The switchgear of an electric one-man aircraft sits under the seat, between two rails. This part carries it, about 3.3 kg.

Datum: top of the rails, on the centreline, 380 ahead of where they meet the rear pillars; y aft along the rails, z up and square to them, in mm. The rails fall 20° toward the rear.

- Rails: inner faces 250 apart, 60 deep.
- Gear stands on a floor at z −84; the tallest lug is 67 above it.
- M4 pairs, 30 apart across x: contactors (−76, 0, 76; y 119), precharge unit (0, 75), converters (−80, 0, 80; y 0).
- Posts, M8: x −76, 0, 76 at y 45. M6: x ±35, ±70, ±105 at y 209, and ±70 at y 170.
- Circuit board on four pressed standoffs, 4.2 holes: ±103, y 255 and 315.
- Height sensor underneath: M4 at (40, ±15), its lead at (40, 0).
- Leads enter at both ends, the lowest at z −64. Rubber closes the ends at y −34 and 330.
- Water must not collect. 20 a year.

The floor has to hang 24 mm below the rails, so the sides must reach up to them. One piece of 2 mm 5052, laser-cut and folded, does that. The side walls stand 38 mm high and lap the rails' inner faces by about 12 mm, enough for a weld that is reached from below.

The ends get only low lips, 16 mm high. They stiffen the floor and give the rubber something to bear on, but stop at z −70, under the lowest lead. Walls and lips don't meet at the corners. That saves four seams and lets water out.

The gear is screwed through the floor or stands on posts, so the laser cuts every hole in the flat, in one set-up: 4.5 for M4, 6.6 for M6, 9 for M8, 4.2 for the standoffs and 8 for the sensor's lead. No hole needs a second operation.

The part in CadQuery (millimetres):

```python
"""Power tray. z = 0 is the floor's underside, 86 below the top of the rails; x and y are measured from the datum."""

import math
import cadquery as cq

SHEET = 2
FRAME_IN = 125
BEND_RADIUS, BEND_K = 3, 0.43
TRAY_Y = (-34, 330)
TRAY_LIP = 14
TRAY_WALL = 36
CONTACTOR_X = (-76, 0, 76)
CONTACTOR_Y = 119
TERMINAL = 14
FUSE_SPAN = 60
PLUS_BAR_Y = 141
MINUS_BAR_Y = 178
BAR_POST_X = 70
LUG_X = (35, 70, 105)
LUG_ROW = 8
PRECHARGE_Y, BOARD_Y, CONVERTER_X, SENSOR_X = 75, 285, (-80, 0, 80), 40
UNIT_SCREW_PITCH = 30
INTERLOCK = (216, 70)
BOARD_RIM = 5


def tan(angle):
    return math.tan(math.radians(angle))


def grid(pitches, x=0, y=0):
    return [(x + i * pitches[0] / 2, y + j * pitches[1] / 2) for i in (-1, 1) for j in (-1, 1)]


def allowance(angle, thickness=SHEET, radius=BEND_RADIUS):
    return math.radians(angle) * (radius + BEND_K * thickness)


def setback(angle, thickness=SHEET, radius=BEND_RADIUS):
    """From a folded corner's outer edge back to the bend line in the flat."""
    return (radius + thickness) * tan(angle / 2) - allowance(angle, thickness, radius) / 2


TRAY_END = FRAME_IN - 9
TRAY_SIDE = (TRAY_Y[0] + 9, TRAY_Y[1] - 9)
FUSE_POST_Y, ARM_POST_Y = CONTACTOR_Y - TERMINAL - FUSE_SPAN, PLUS_BAR_Y + LUG_ROW + FUSE_SPAN
ARM_LUG_X = [s * x for s in (1, -1) for x in LUG_X]
UNIT_SCREWS = [
    (x + s * UNIT_SCREW_PITCH / 2, y)
    for x, y in [*[(x, CONTACTOR_Y) for x in CONTACTOR_X], (0, PRECHARGE_Y), *[(x, 0) for x in CONVERTER_X]]
    for s in (1, -1)
]
FUSE_POSTS = [(x, FUSE_POST_Y) for x in CONTACTOR_X]
ARM_POSTS = [(x, ARM_POST_Y) for x in ARM_LUG_X]
BAR_POSTS = [(s * BAR_POST_X, MINUS_BAR_Y - LUG_ROW) for s in (1, -1)]
SENSOR_SCREWS = [(SENSOR_X, s * UNIT_SCREW_PITCH / 2) for s in (1, -1)]
INTERLOCK_SCREWS = grid([side - 2 * BOARD_RIM for side in INTERLOCK], 0, BOARD_Y)


def trough(width, length, height, radius):
    """A block along y with its two long bottom edges rounded."""
    return (
        cq.Workplane("XY")
        .box(width, length, height, centered=(True, True, False))
        .edges("|Y and <Z")
        .fillet(radius)
    )


def channel(width, length, flange):
    """Sheet folded up along both long sides; flange is measured from the bend line in the flat."""
    height = flange + setback(90)
    inside = trough(width - 2 * SHEET, length, height, BEND_RADIUS).translate((0, 0, SHEET))
    return trough(width, length, height, BEND_RADIUS + SHEET).cut(inside)


def pierce(spots, d):
    return cq.Workplane("XY").pushPoints(spots).circle(d / 2).extrude(SHEET)


# Hangs between the lower rails
walls = channel(2 * FRAME_IN, TRAY_SIDE[1] - TRAY_SIDE[0], TRAY_WALL)
lips = channel(TRAY_Y[1] - TRAY_Y[0], 2 * TRAY_END, TRAY_LIP).rotate((0, 0, 0), (0, 0, 1), 90)

result = (
    walls.union(lips)
    .translate((0, sum(TRAY_Y) / 2, 0))
    .cut(pierce(UNIT_SCREWS + SENSOR_SCREWS, 4.5))
    .cut(pierce(ARM_POSTS + BAR_POSTS, 6.6))
    .cut(pierce(FUSE_POSTS, 9))
    .cut(pierce(INTERLOCK_SCREWS, 4.2))
    .cut(pierce([(SENSOR_X, 0)], 8))
)
```
